Two upright walls, centred 90 mm either side of the middle, form the backbone of a 29 kg drone's pod, where petrol may drip; 40 are needed a year. With y aft from the nose and z up from the ground, they stand over the belly (z 284, rising from y 1,110 to 332 at the rear) and its fittings at y 800 and 1,150, join a 6 mm front frame (y 505–511, slots z 335–375, 400–440) to a 6 mm firewall (y 1,352–1,358, slot z 370–450), cross 4 mm frames with their front faces at y 744, 1,026 and 1,110, slotted up to z 380, and hold 4 mm floors by 40 mm tabs, with their undersides at z 404 (y 560, 690), 290 (6 mm thick; 622, 704), 298 (854, 922, 990), 285 (9 mm thick; 1,070) and 340 (1,160, 1,280). Parachute bars of 20 mm diameter cross at y 611, z 501 and y 1,212, z 478, each pulling up to 1.5 kN per wall, shared with a 6 mm doubler.

The wall has to locate every frame and floor, and take the parachute's pull at two points. I cut it from 4 mm birch plywood by laser, since slots and tabs then cost nothing and the pod aligns itself; varnish keeps fuel out.

The top edge runs at z 482. Slots 4.2 mm wide come down to z 380 for the cross frames, which leaves roughly 95 mm of uncut depth below them. Floor slots have 0.2 mm of play. The one at y 1,070 is open at the belly, so the 9 mm floor is glued up against its top edge, at z 294.

At each bar the wall rises into a 48 mm wide ear with a 20.2 mm hole. With the doubler, 10 mm of wood carries 1.5 kN: 1,500 / (20 × 10) = 7.5 MPa in bearing. About 13 mm of wood stands above the hole, so shear-out is near 6 MPa.

Nine round-cornered windows lighten the web and leave a strip of at least 18 mm under the top edge. Two shallow notches in the belly edge, at y 800 and 1,150, clear fittings on the shells.

The model, in build123d:

```python
"""Pod web, drawn flat: x here is the pod's y (aft from the nose), y is its z (up from the ground), and z = 0 is the wall's middle plane."""

import math
from bisect import bisect
from collections import namedtuple
from functools import cache
from build123d import *

POD_WALL = 1.5
GLUE = 0.15  # epoxy line
SLOT_PLAY = 0.2  # tabs and slots in plywood
FRAME = 4
BULKHEAD = 6
HARD_POINT = 9
POD_ROWS = [  # y, half width, keel, spine, fullness above, fullness below
    (0, 0, 386, 386, 2.4, 2.4), (6, 15, 368, 403, 2.4, 2.4), (20, 31, 352, 420, 2.6, 2.5), (50, 54, 334, 441, 3, 2.8),
    (100, 80, 315, 465, 3.6, 3.2), (170, 104, 299, 489, 4.3, 3.8), (250, 120, 288, 508, 5, 4.5), (350, 131, 281, 523, 6, 5.3),
    (493, 137, 278, 531, 7, 6), (630, 138, 278, 530, 7.5, 6), (760, 138, 278, 529, 9.5, 6), (1000, 138, 278, 519, 9.5, 6),
    (1100, 138, 279, 514, 9.5, 6), (1177, 137, 286, 511.5, 9.5, 6), (1280, 130, 303, 510, 8, 5.5), (1358, 117, 322, 505, 6, 5), (1400, 109, 333, 502, 5.5, 5)]
POD_DRAFT = 1.3
POD_END = 1358
SPINE_SCREW_Y = 670
PITOT_AT = (70, 800)
OVERFLOW_AT = (30, 1150)
FRONT_FRAME_Y, FRAME_YS = 505, (744, 1026, 1110)
WEB_X = 90
WEB_TOP = 482
HALVING_Z = 380
DECK_Z = 404
SILL_Z = 290
TANK_FLOOR_Z = 298
GEAR_PLATE_Z = 285
REAR_FLOOR_Z = 340
TAB = 40
BRIDLE_AT = ((611, 501), (1212, 478))
BRIDLE_BAR = (20, 2)
BRIDLE_EAR = (48, 23, 37)
CHUTE_Y = SPINE_SCREW_Y
CHUTE_FLANGE = (132, 120, 11)
GEAR_Y = 1070
CUT = Mode.SUBTRACT
FAR = 600  # a cut that runs through all


def sin(degrees):
    return math.sin(math.radians(degrees))


def cos(degrees):
    return math.cos(math.radians(degrees))


def tan(degrees):
    return math.tan(math.radians(degrees))


def between(a, b, share):
    return a + (b - a) * share


def widened(limits, play=SLOT_PLAY):
    return limits[0] - play / 2, limits[1] + play / 2


def panel(us, vs, radius=0, mode=Mode.ADD):
    """Sketch feature: a rectangle between limits."""
    with Locations((sum(us) / 2, sum(vs) / 2)):
        size = abs(us[1] - us[0]), abs(vs[1] - vs[0])
        RectangleRounded(*size, radius, mode=mode) if radius else Rectangle(*size, mode=mode)


def holes(d, places):
    """Sketch feature: round holes."""
    with Locations(*places):
        Circle(d / 2, mode=CUT)


def plate(outline, thickness):
    """A flat piece, with its middle plane at z = 0."""
    with BuildPart() as piece:
        extrude(outline, thickness / 2, dir=(0, 0, 1), both=True)
    return piece.part


def closed(curve, *points):
    """A curve, closed through further corners."""
    run = [curve @ 1, *map(Vector, points), curve @ 0]
    return Wire([curve, *(Edge.make_line(a, b) for a, b in zip(run, run[1:]))])


def pod_row(y):
    """Half width, keel, spine and fullness at y, on curves through the rows that never overshoot them."""
    roots = [math.sqrt(row[0]) for row in POD_ROWS]
    k = min(bisect(roots, math.sqrt(y)), len(roots) - 1) - 1
    step = roots[k + 1] - roots[k]
    t = (math.sqrt(y) - roots[k]) / step

    def slope(i, column):
        rates = [(POD_ROWS[n + 1][column] - POD_ROWS[n][column]) / (roots[n + 1] - roots[n]) for n in (max(i - 1, 0), min(i, len(roots) - 2))]
        return 2 * rates[0] * rates[1] / sum(rates) if rates[0] * rates[1] > 0 else 0
    return [(1 + 2 * t) * (1 - t) ** 2 * POD_ROWS[k][c] + t * t * (3 - 2 * t) * POD_ROWS[k + 1][c]
            + step * t * (1 - t) * ((1 - t) * slope(k, c) - t * slope(k + 1, c)) for c in range(1, 6)]


pod_row = cache(pod_row)


def pod_surface(y, angle):
    """A point of the port side; angle runs from -90 at the keel to 90 at the spine."""
    half, keel, spine, above, below = pod_row(y)
    power = above if angle > 0 else below
    reach = (abs(cos(angle)) ** power + abs(sin(angle)) ** power) ** (-1 / power)
    x = half * reach * cos(angle)
    return Vector(x, y, (keel + spine) / 2 + ((spine - keel) / 2 - x * tan(POD_DRAFT)) * reach * sin(angle))


def pod_normal(y, angle):
    along = pod_surface(y * 1.001, angle) - pod_surface(y * 0.999, angle)
    return along.cross(pod_surface(y, angle + 0.01) - pod_surface(y, angle - 0.01)).normalized()


def pod_point(y, angle, inset):
    """A point inset under the surface, in the plane of y."""
    source = y
    for _ in range(3 if inset else 1):
        point = pod_surface(source, angle) - pod_normal(source, angle) * inset
        source = max(source + y - point.Y, 0.1)
    return Vector(point.X, y, point.Z)


def pod_angle(y, inset, x=None, z=None, side=1):
    """The angle at which the section passes through z, or through x on its top (1) or belly (-1)."""
    low, high = (-90, 90) if x is None else (side * 90, 0)
    for _ in range(22):
        angle = (low + high) / 2
        point = pod_point(y, angle, inset)
        low, high = (angle, high) if (point.Z < z if x is None else point.X < x) else (low, angle)
    return angle


def pod_inner(y, **where):
    """A point on the glue line inside the shell."""
    return pod_point(y, pod_angle(y, POD_WALL + GLUE, **where), POD_WALL + GLUE)


FIREWALL_Y = POD_END - BULKHEAD
WEB_XS = (WEB_X - FRAME / 2, WEB_X + FRAME / 2)
WEB_TABS = ((335, 335 + TAB), (400, 400 + TAB))


def bridle_ear(y, z):
    """Sketch feature: the plywood round the end of a bridle bar."""
    width, above, below = BRIDLE_EAR
    panel((y - width / 2, y + width / 2), (z - below, z + above), 14)
    holes(BRIDLE_BAR[0] + SLOT_PLAY, [(y, z)])


Deck = namedtuple("Deck", "ys z thickness tabs")
CHUTE_DECK = Deck((FRONT_FRAME_Y + BULKHEAD, FRAME_YS[0]), DECK_Z, FRAME, (560, 690))
CHUTE_SILL = Deck((CHUTE_Y - CHUTE_FLANGE[1] / 2 - 14, FRAME_YS[0]), SILL_Z, BULKHEAD, (622, 704))
TANK_FLOOR = Deck((FRAME_YS[0] + FRAME, FRAME_YS[1]), TANK_FLOOR_Z, FRAME, (854, 922, 990))
GEAR_PLATE = Deck((FRAME_YS[1] + FRAME, FRAME_YS[2]), GEAR_PLATE_Z, HARD_POINT, (GEAR_Y,))
REAR_FLOOR = Deck((FRAME_YS[2] + FRAME, FIREWALL_Y), REAR_FLOOR_Z, FRAME, (1160, 1280))


@cache
def make_pod_web():
    front = FRONT_FRAME_Y + BULKHEAD
    ys = [between(front, FIREWALL_Y, k / 24) for k in range(25)]
    belly = Edge.make_spline([(y, pod_inner(y, x=WEB_XS[1], side=-1).Z + 0.1) for y in ys])
    with BuildSketch() as outline:
        add(Face(closed(belly, (FIREWALL_Y, WEB_TOP), (front, WEB_TOP))))
        for tab in WEB_TABS:
            panel((FRONT_FRAME_Y, front), tab)
        panel((FIREWALL_Y, POD_END), (370, 370 + 2 * TAB))
        for y, z in BRIDLE_AT:
            bridle_ear(y, z)
        for y in FRAME_YS:
            panel(widened((y, y + FRAME)), (HALVING_Z, FAR), mode=CUT)
        for deck in (CHUTE_DECK, CHUTE_SILL, TANK_FLOOR, GEAR_PLATE, REAR_FLOOR):
            low = 0 if deck is GEAR_PLATE else deck.z - SLOT_PLAY
            for y in deck.tabs:
                panel(widened((y - TAB / 2, y + TAB / 2)), (low, deck.z + deck.thickness), mode=CUT)
        for ys, zs in (((535, 625), (308, 385)), ((645, 722), (308, 385)), ((535, 583), (425, 464)), ((645, 722), (425, 464)), ((770, 878), (322, 460)),
                       ((898, 1004), (322, 460)), ((1048, 1092), (335, 460)), ((1136, 1184), (364, 460)), ((1242, 1325), (364, 460))):
            panel(ys, zs, 15, CUT)
        for y, half, z in ((PITOT_AT[1], 22, 294), (OVERFLOW_AT[1], 14, 305)):  # these fittings pass as the shells close
            panel((y - half, y + half), (0, z), 5, CUT)
    return plate(outline.sketch, FRAME)


result = make_pod_web()
```
